- Closes the open side of the noise cover round a robot's upper arm, where the arm's two hubs come out toward shoulder and elbow.
- Datum: the shoulder axis, in the plane of the cover's edge.
- Cover edge: a long oval from about 240 mm behind the datum to about 990 mm in front, some 470 mm wide at the shoulder and 350 mm at the elbow. The panel is zipped to it.
- Hubs: round castings, 326.9 mm at the datum and 266.9 mm at 825 mm. They turn with the panel.
- The covers of shoulder and elbow turn past it, 23 mm from the cover's edge.
- Hook tape on the castings can hold it.
- It must come off for repairs while both joints stay bolted together.
- Ten a year, studio air.

Both hubs are captive between their joints, so a closed panel could never be taken off. I cut a slit from each opening straight out to the near end of the panel, along the arm's centre line. The cloth then opens at each end and peels off round the hub. The slits are 1.5 mm wide and lie at the ends, so the middle stays in one piece.

The material is the same kind of quilted cloth that deadens noise in a cover, 5 mm thick and cut flat. It leaves 18 mm to the covers that turn past. The openings are 327 and 267 mm, within 0.2 mm of the castings, so little sound leaks out and the hook tape can grip.

The outline follows the cover's edge. That leaves some 70 mm of cloth beside the shoulder hub and about 35 mm beyond the elbow hub.

CAD program (CadQuery, mm):

```python
"""Arm gusset."""

import math
import cadquery as cq

UPPER_ARM = 825
LARGE_D, MEDIUM_D = 326, 266  # housing: outside
QUILT = 5  # black cloth quilted on stiff acoustic fleece: shaped halves and flat gussets
ARM_COVER_Y = 181  # the upper arm's cover begins here
ARM_COVER = [(-256, -24, 24, 258, 300, 2, 0, 280), (-252, -68, 68, 215, 335, 2.2, 0, 280), (-232, -135, 135, 150, 390, 2.4, 0, 280), (-185, -195, 195, 115, 420, 2.6, 0, 280), (-100, -240, 240, 100, 440, 2.7, 0, 280),
             (10, -254, 254, 100, 452, 2.7, 0, 280), (130, -246, 246, 100, 448, 2.7, 0, 280), (215, -228, 228, 100, 432, 2.7, 0, 280), (330, -228, 228, 100, 440, 2.7, 0, 280), (550, -210, 210, 100, 432, 2.8, 0, 280),
             (740, -188, 188, 100, 422, 3.2, 0, 275), (850, -180, 180, 100, 420, 3.4, 0, 270), (930, -152, 152, 100, 412, 3.4, 0, 265), (978, -102, 102, 125, 378, 2.9, 0, 258),
             (996, -52, 52, 190, 315, 2.3, 0, 254), (999, -20, 20, 230, 278, 2, 0, 254)]


def ring(outer, y=0):
    return cq.Workplane("XY").center(0, y).circle(outer / 2).extrude(QUILT)


def slit(way, y=0):
    return cq.Workplane("XY").center(0, y + 200 * way).slot2D(400, 1.5, 90).extrude(QUILT)


def evenly(rows, count):
    """Rows at even steps, on curves that pass through the given ones and never overshoot them."""
    steps = [math.hypot(b[0] - a[0], max(abs(v - u) for u, v in zip(a[1:5], b[1:5]))) for a, b in zip(rows, rows[1:])]
    rates = [[(v - u) / h for u, v in zip(a, b)] for a, b, h in zip(rows, rows[1:], steps)]
    slopes = [rates[0], *([2 * p * q / (p + q) if p * q > 0 else 0 for p, q in zip(a, b)] for a, b in zip(rates, rates[1:])), rates[-1]]
    out = []
    for i in range(count):
        s, k = i * sum(steps) / (count - 1), 0
        while k < len(steps) - 1 and s > steps[k]:
            s, k = s - steps[k], k + 1
        t, h = s / steps[k], steps[k]
        out.append([(1 + 2 * t) * (1 - t) ** 2 * a + t * (1 - t) ** 2 * h * p + t * t * (3 - 2 * t) * b + t * t * (t - 1) * h * q
                    for a, b, p, q in zip(rows[k], rows[k + 1], slopes[k], slopes[k + 1])])
    return out


def rim_points(z, x0, x1, y0, y1, n, x, y, count=48):
    """Points round one row."""
    points = []
    for k in range(count):
        a = (k + count / 8) * 2 * math.pi / count
        c, s = math.cos(a), math.sin(a)
        r = (abs(c) ** n + abs(s) ** n) ** (-1 / n)
        points.append(cq.Vector(x + r * c * (x1 - x if c > 0 else x - x0), y + r * s * (y1 - y if s > 0 else y - y0), z))
    return points


def lofted(rings):
    return cq.Solid.makeLoft([
        cq.Wire.assembleEdges([cq.Edge.makeSpline(points, periodic=True, parameters=list(range(len(points) + 1)))])
        for points in rings
    ])


def cushion(rows):
    """A smooth body through the rows."""
    fine = evenly(rows, 3 * len(rows) + 3)
    for _ in range(2):
        fine = [fine[0], *([(a + 2 * b + c) / 4 for a, b, c in zip(*fine[k - 1:k + 2])] for k in range(1, len(fine) - 1)), fine[-1]]
    return lofted([rim_points(*row) for row in fine])


def gusset(rows, cover_y, *openings):
    """A flat panel on that plane of a cover's end, less its openings, which hug the castings. Slits let it off without parting the joints."""
    # the cover is laid down, with its end plane on XY
    body = cushion(rows).rotate(cq.Vector(0, 0, 0), cq.Vector(1, 0, 0), -90).translate(cq.Vector(0, 0, cover_y))
    outline = cq.Face.makePlane(4000, 4000).intersect(body).Faces()[0]
    panel = cq.Workplane(obj=cq.Solid.extrudeLinear(outline, cq.Vector(0, 0, QUILT)))
    for opening in openings:
        panel = panel.cut(opening, clean=False)
    return panel


result = gusset(ARM_COVER, ARM_COVER_Y, ring(LARGE_D + 1), ring(MEDIUM_D + 1, UPPER_ARM), slit(-1), slit(1, UPPER_ARM))
```
